Needed at 6,000 a year, this part screws onto the neck of a high-pressure needle valve, holds down a bronze gland and stops the stem at full lift. Measured from the top of the neck, the male 11/16-24 UNEF thread runs from 0.7 to 8.6 mm below, a 20 mm shoulder lies 10.8 mm below, and the gland's 15.8 mm flange stands 2 mm above with a 10.3 mm well in it. A 7.94 mm stem passes through to a handle 22.7 mm above, and its 10 mm collar must stop level with the flange's top. The gland pushes up with 4.9 kN, and a hard turn on the open valve adds an estimated 8.5 kN at the collar, outdoors in rain.

One flat ceiling does both jobs: it presses on the gland's flange and stops the collar. It lies 12.5 mm from the mouth, so the mouth ends 0.3 mm short of the shoulder and the clamping force goes into the flange.

The 8.3 mm hole clears the stem but not the 10 mm collar. The roof is 3.5 mm thick. In shear round the collar it sees about 80 N/mm²; its bending under the hardest turn is still to be tested.

I turn it from tempered 42CrMo4 hexagon bar, 22.2 mm across flats and 16 mm high, and blacken it to slow rust. The hexagon takes the 40 N m of tightening.

A relief 17.8 mm in diameter and 2.5 mm wide lets the thread tool run out under the ceiling and leaves 2.2 mm of wall at the flats. A countersunk mouth starts the thread.

The model, in CadQuery:

```python
"""Cap, with its mouth on z = 0, which lies 10.5 mm below the top of the neck."""

from math import cos, radians, tan
import cadquery as cq

NECK_D = 17.46
HEX_AF = 22.225
HEX_CHAMFER = 30
HEX_FACE_D = 21.6
CAP_H, CAP_TOP_D, CAP_HOLE_D = 16, 20.5, 8.3
CAP_DEEP, CAP_SINK_D, CAP_RELIEF_D, CAP_RELIEF_W = 12.5, 18, 17.8, 2.5


def turned(outline):
    """A solid of revolution about z, from its outline as (diameter, z)."""
    return (
        cq.Workplane("XZ")
        .polyline([(d / 2, z) for d, z in outline])
        .close()
        .revolve(360, (0, 0), (0, 1))
    )


def hexagon(across_flats, height, foot_d, top_d):
    """A length of hexagon bar on z = 0, its corners chamfered down to a round face at each end."""
    over, slope = 1.2 * across_flats, tan(radians(HEX_CHAMFER)) / 2
    bar = cq.Workplane("XY").polygon(6, across_flats / cos(radians(30))).extrude(height)
    return bar.intersect(
        turned([(0, 0), (foot_d, 0), (over, (over - foot_d) * slope), (over, height - (over - top_d) * slope),
                (top_d, height), (0, height)])
    )


cap = (
    hexagon(HEX_AF, CAP_H, HEX_FACE_D, CAP_TOP_D)
    .faces("<Z").workplane()
    .cskHole(NECK_D, CAP_SINK_D, 90, depth=CAP_DEEP)
)
# Thread relief under the ceiling, which is the stem's upper stop
cap = cap.cut(
    cq.Workplane("XY", origin=(0, 0, CAP_DEEP)).circle(CAP_RELIEF_D / 2).extrude(-CAP_RELIEF_W)
)
cap = cap.faces(">Z").workplane().hole(CAP_HOLE_D)

result = cap
```
